This shaft turns a dial indicator's pointer from the plunger's straight travel: one clockwise turn, seen from the dial, per 2.54 mm inward. Heights are from the flat end stone it stands on.

- Ring jewels with 0.8 mm holes sit at 0 to 1 and 11 to 12.
- The plunger's pin points at the axis from the side. Its 0.8 mm nose has a 0.15 mm edge radius, ends 0.46 mm from the axis, and moves from height 2.5 to 5.8. It is already in place when the shaft goes in from the dial side.
- The plunger's guide leaves 1.5 mm of radius on the nose's side.
- A hairspring collet with a 0.7 mm bore sits at 13.5 to 14.5.
- The pointer's hub has a 1:50 taper bore, 0.666 mm at 16.2 and 0.646 mm at 17.2, under a countersink that ends at 17.6. It is pressed on with about 110 N, which the shaft passes to the stone.

The hairspring gives as little as 0.011 N mm, so friction counts. It must also run when the oil has dried. 4,000 a year.

Friction decides the diameter. The nose touches at 0.61 mm radius, where a 2.54 mm lead makes a 33.5° helix, steep enough for the nose to drive it dry. The cam is therefore only 2 mm across, with a 0.8 mm core that clears the nose by 0.06 mm.

The material is stainless 420: turned, the groove chased, hardened, pivots and taper ground, helix lapped. The right-hand groove is 1.2 mm wide along the axis and open at both ends, so the shaft winds in past the nose. The cam runs from 1.6 to 6.8, beyond the nose's travel at both ends. A 1.6 mm long neck behind it gives the tool room to run out.

The pivots are 0.79 mm. The lower one ends in a 5 mm radius dome, a small contact for turning but flat enough to spread the pressing force. A 1.1 mm arbor ends 0.2 mm below the upper jewel, as end shake. Above come a 0.71 mm collet seat, tight by 0.01 mm, and the 1:50 taper.

CAD program (build123d, mm):

```python
"""Cam shaft."""

from math import ceil
from build123d import *

INCH = 25.4
EDGE = 0.2
SNUG = 0.01  # interference of the collet's seat, and the play of the pivots
LEAD = 0.1 * INCH  # plunger travel for one turn of the pointer
DIAL_T = 0.6
LEDGE_T = 0.9
RECESS_DEPTH = 3
WELL_DEPTH = 13
JEWEL_HOLE = 0.8
JEWEL_T = 1
PIVOT_D, DOME_R, END_SHAKE = JEWEL_HOLE - SNUG, 5, 0.2  # a flat dome spreads the force that presses the pointer on
CAM_D, CORE_D, CAM_START, CAM_L, GROOVE_W, RUN_OUT, ARBOR_D = 2, 0.8, 1.6, 5.2, 1.2, 1.6, 1.1
COLLET_H = 1
COLLET_BORE = 0.7
SEAT_D, TAPER = COLLET_BORE + SNUG, 1 / 50  # the collet's seat, and beyond it the pointer's ISO 2339 taper
PLATE_T = 1.5
STUD_H = 2
POINTER_T = 0.2
HUB_H = 0.9
CASE_Z = -DIAL_T - LEDGE_T
PLATE_Z = CASE_Z - RECESS_DEPTH
FLOOR_Z = CASE_Z - WELL_DEPTH
SHAFT_Z = FLOOR_Z - JEWEL_T  # the cam's thrust keeps the shaft on the end stone
STUD_Z = PLATE_Z + PLATE_T
COLLET_Z = STUD_Z + STUD_H
POINTER_Z = 1
HUB_Z = POINTER_Z + POINTER_T
ARBOR_END = PLATE_Z - END_SHAKE - SHAFT_Z
PIVOT_END = COLLET_Z - COLLET_H - SHAFT_Z
SEAT_END = COLLET_Z - SHAFT_Z
SHAFT_L = HUB_Z + HUB_H - SHAFT_Z
TIP_D = SEAT_D - TAPER * (SHAFT_L - SEAT_END)
UP = (Align.CENTER, Align.CENTER, Align.MIN)
DOWN = (Align.CENTER, Align.CENTER, Align.MAX)


def rim(piece, d, z):
    """The round edge of diameter d at height z."""
    return [e for e in piece.edges().filter_by(GeomType.CIRCLE) if abs(e.radius - d / 2) < 1e-4 and abs(e.center().Z - z) < 1e-4]


with BuildPart() as groove:  # one right-hand turn, starting on +x at z = 0
    with BuildLine() as path:
        Helix(LEAD, LEAD, CORE_D / 2)
    with BuildSketch(Plane.XZ):
        with Locations((CORE_D / 2, 0)):
            Rectangle(CAM_D / 2, GROOVE_W, align=(Align.MIN, Align.CENTER))
    sweep(path=path.line, is_frenet=True)
with BuildPart() as shaft:
    with Locations((0, 0, CAM_START)):
        Cylinder(CAM_D / 2, CAM_L, align=UP)
    for turn in range(ceil((CAM_START + CAM_L + GROOVE_W / 2) / LEAD)):
        add(Pos(Z=turn * LEAD) * groove.part, mode=Mode.SUBTRACT)
    with BuildPart():
        Cylinder(PIVOT_D / 2, CAM_START, align=UP)
        Sphere(DOME_R, align=UP, mode=Mode.INTERSECT)
    with Locations((0, 0, CAM_START + CAM_L)):
        Cylinder(PIVOT_D / 2, RUN_OUT, align=UP)
    with Locations((0, 0, ARBOR_END)):
        Cylinder(ARBOR_D / 2, ARBOR_END - CAM_START - CAM_L - RUN_OUT, align=DOWN)
        Cylinder(PIVOT_D / 2, PIVOT_END - ARBOR_END, align=UP)
    with Locations((0, 0, SEAT_END)):
        Cylinder(SEAT_D / 2, COLLET_H, align=DOWN)
        Cone(SEAT_D / 2, TIP_D / 2, SHAFT_L - SEAT_END, align=UP)
    chamfer(rim(shaft, TIP_D, SHAFT_L), EDGE / 2)

result = shaft.part
```
